On the side of a trolley's drive wheel, a user switches it on and reads three lamps. This part is what the finger touches. Datum: centre of the small circuit board beneath, heights from its top.

- Board: 62 × 21 mm with round ends, bonded in a pocket that is 0.2 mm larger all round at its floor. The surface around is 2.4 mm up along the outline's +y half and 2.7 to 2.9 mm up along the other; the housing's highest face is 2.9 mm up.
- Switch at x = −20: top at 1.55 mm, closes after 0.25 mm.
- Lamps at x = −5.5, 7.5 and 20.5, y = −3, under 1.4 mm high, each with a resistor 3.6 mm to its left, under 1 mm high.
- Solder joints round (12, 2.5), over 11 × 3 mm, under 1.2 mm high.
- Splash water and disinfectant; gloved hands must find the key by feel.
- 2,000 a year.

A single skin over everything leaves no gap for water round key or lamps, so key, lamp windows and seal are one mat of translucent silicone, compression-moulded. Light passes through it, and no separate lenses are needed. The mat doesn't cover the pocket's gap of 0.2 mm round mat and board, where water can stand: the bonds under both must run unbroken all round.

The mat is 2.5 mm thick, nearly flush with its surroundings: 0.1 mm proud on the +y side, 0.2 to 0.4 mm sunk on the other. The key is a 14 mm disc raised 0.8 mm, so its top stands 0.4 mm above the housing's highest face and a glove can find it. Each lamp has a low dome of 0.4 mm.

Under the key the mat is hollowed to 1.4 mm so that it flexes. A plunger, 3 mm across, reaches 0.2 mm down into that room and ends 0.15 mm above the switch: it doesn't press at rest, and closes the switch after 0.4 mm. Shallow pockets clear lamps, resistors and solder joints, so the rest lies flat for bonding.

The model, in FreeCAD:

```python
"""Keypad. A translucent mat with the raised power key and three lamp windows."""

import math
import FreeCAD as App
import Part
from FreeCAD import Vector

keypad_size = (62, 21)
keypad_top_z = 65.1
key_x, key_d, key_rise, lamp_xs, lamp_y, lamp_d = -20, 14, 0.8, (-5.5, 7.5, 20.5), -3, 4
keypad_floor_z = 61.6
keypad_board_t = 1
key_room_h, plunger_d, plunger_z = 1.9, 3, 1.7  # over the board; the plunger ends about 0.15 off the switch, which closes after 0.25 more
tail_at = (12, 2.5)
resistor_dx = -3.6


def boss(radius, tip, root, angle):
    """A drafted round boss or core pin: `radius` at the height `tip`, wider at `root`."""
    wide = radius + abs(root - tip) * math.tan(math.radians(angle))
    radii = (radius, wide) if tip < root else (wide, radius)
    return Part.makeCone(*radii, abs(root - tip), Vector(0, 0, min(tip, root)))


def rounded_rectangle(length, width, corner, z):
    x, y = length / 2 - corner, width / 2 - corner
    centres = [(x, y), (-x, y), (-x, -y), (x, -y)]
    arcs = [
        Part.makeCircle(corner, Vector(cx, cy, z), Vector(0, 0, 1), 90 * i, 90 * (i + 1))
        for i, (cx, cy) in enumerate(centres)
    ]
    edges = []
    for arc, following in zip(arcs, arcs[1:] + arcs[:1]):
        edges += [arc, Part.makeLine(arc.Vertexes[-1].Point, following.Vertexes[0].Point)]
    return Part.Wire(edges)


def block(length, width, corner, tip, root, angle):
    """A drafted rib, pad or pocket: length by width with round corners at the height `tip`, wider at `root`."""
    grow = abs(root - tip) * math.tan(math.radians(angle))
    wide = rounded_rectangle(length + 2 * grow, width + 2 * grow, corner + grow, root)
    narrow = rounded_rectangle(length, width, corner, tip)
    return Part.makeLoft([wide, narrow], True, True)


keypad_t = keypad_top_z - keypad_floor_z - keypad_board_t


def dome(r, z, rise):
    cap = Part.makeCone(r, r - rise, rise, Vector(0, 0, z))
    return cap.makeFillet(rise, [e for e in cap.Edges if e.CenterOfMass.z > z + rise - 0.001])


end_r = keypad_size[1] / 2
end_x = keypad_size[0] / 2 - end_r
outline = Part.Wire([
    Part.makeLine(Vector(-end_x, -end_r, 0), Vector(end_x, -end_r, 0)),
    Part.Arc(Vector(end_x, -end_r, 0), Vector(end_x + end_r, 0, 0), Vector(end_x, end_r, 0)).toShape(),
    Part.makeLine(Vector(end_x, end_r, 0), Vector(-end_x, end_r, 0)),
    Part.Arc(Vector(-end_x, end_r, 0), Vector(-end_x - end_r, 0, 0), Vector(-end_x, -end_r, 0)).toShape(),
])
keypad = Part.Face(outline).extrude(Vector(0, 0, keypad_t))
keypad = keypad.makeFillet(0.3, [e for e in keypad.Edges if e.CenterOfMass.z > keypad_t - 0.001])

key_at = Vector(key_x, 0, 0)
lamps_at = [Vector(x, lamp_y, 0) for x in lamp_xs]
domes = [dome(key_d / 2, keypad_t, key_rise).translated(key_at)]
domes += [dome(lamp_d / 2, keypad_t, 0.4).translated(at) for at in lamps_at]
keypad = keypad.multiFuse(domes).removeSplitter()

# the switch's room with the key's plunger, and rooms for the lamps, their resistors and the tail's solder joints
keypad = keypad.cut(boss(key_d / 2 - 1.2, key_room_h, 0, 5).translated(key_at))
keypad = keypad.fuse(boss(plunger_d / 2, plunger_z, keypad_t, 5).translated(key_at)).removeSplitter()
for at in lamps_at:
    keypad = keypad.cut(boss(lamp_d / 2 + 0.2, 1.4, 0, 5).translated(at))
    keypad = keypad.cut(block(4.4, 2.2, 0.5, 1, 0, 5).translated(at + Vector(resistor_dx + 0.5, 0, 0)))
keypad = keypad.cut(block(11, 3, 1, 1.2, 0, 5).translated(Vector(*tail_at, 0)))

result = keypad.removeSplitter()
Part.show(result)
```
